Two battery packs ride on the back of a walking exoskeleton, and each must sit without rattle or hard contact between the floor of its tray and a clamping bar 12 wide that runs along its length. A pack weighs 760 g and measures 133 x 70 x 39, with its four end edges rounded to 9; the gaps that are left below and above it come to 4.2 together, or 2.1 each with the pack in the middle. One part goes into each gap, which makes 240 a year.

Foam suits this best: it takes up the pack's tolerance and damps the shock of each step. A hard spacer would either rattle or press on the cells.

The sheet is 3 thick, so the two pads together are squeezed from 6 to 4.2, or by 30 %. They do not share this evenly: the bar presses on only 12 of the upper pad's width, the pack on all 50 of the lower one's. With the same force through both, and foam that yields in proportion, the upper pad goes down to about 1.55 under the bar, or by 48 %, and the lower one to about 2.65, or by 12 %. That keeps a steady pressure on the pack while leaving the foam room to give, but the foam must bear a lasting squeeze of half its thickness.

The rounded ends leave a flat of 115 along the pack. The pad is 110 long, so it lies wholly on the flat. At 50 wide it stays 10 inside each long edge and cannot creep up the tray's walls, yet it is far wider than the bar, which therefore need not sit exactly in the middle.

The same piece serves above and below, so there is only one shape to cut from the sheet and no way to mix them up. The corners are rounded to 5 so that they do not lift.

The model, in build123d:

```python
"""Battery pad."""

import math
from build123d import *

BATTERY_PAD_T = 3


def boss(d, z0, z1, points=((0, 0),), plane=Plane.XY, mode=Mode.ADD):
    with Locations(*[plane.location * Pos(x, y, (z0 + z1) / 2) for x, y in points]):
        Cylinder(d / 2, abs(z1 - z0), mode=mode)


def bore(d, z0, z1, points=((0, 0),), plane=Plane.XY):
    boss(d, z0, z1, points, plane, Mode.SUBTRACT)


def rounded_corner(before, corner, after, radius):
    """Start, middle and end of the arc that rounds a corner."""
    p = Vector(corner[:2])
    a, b = (Vector(before[:2]) - p).normalized(), (Vector(after[:2]) - p).normalized()
    half = math.radians(a.get_angle(b)) / 2
    return p + a * radius / math.tan(half), p + (a + b).normalized() * (radius / math.sin(half) - radius), p + b * radius / math.tan(half)


def outline(corners):
    """A face from its corners, each (x, y) or (x, y, radius)."""
    arcs = [rounded_corner(corners[k - 1], c, corners[(k + 1) % len(corners)], c[2]) if len(c) > 2 else (Vector(c),) for k, c in enumerate(corners)]
    edges = []
    for arc, following in zip(arcs, arcs[1:] + arcs[:1]):
        if len(arc) > 1:
            edges.append(Edge.make_three_point_arc(*arc))
        if (following[0] - arc[-1]).length > 1e-6:
            edges.append(Edge.make_line(arc[-1], following[0]))
    return Face(Wire(edges))


def oblong(x0, x1, y0, y1, radius):
    return [(x0, y0, radius), (x1, y0, radius), (x1, y1, radius), (x0, y1, radius)]


def prism(corners, z0, z1, plane=Plane.XY, mode=Mode.ADD):
    extrude(plane.offset(z0) * outline(corners), amount=z1 - z0, dir=plane.z_dir, mode=mode)


corners = oblong(-25, 25, -55, 55, 5)
thickness = BATTERY_PAD_T
hole = 0.0
points = ()

with BuildPart() as piece:
    prism(corners, 0, thickness)
    if points:
        bore(hole, 0, thickness, points)

result = piece.part
```
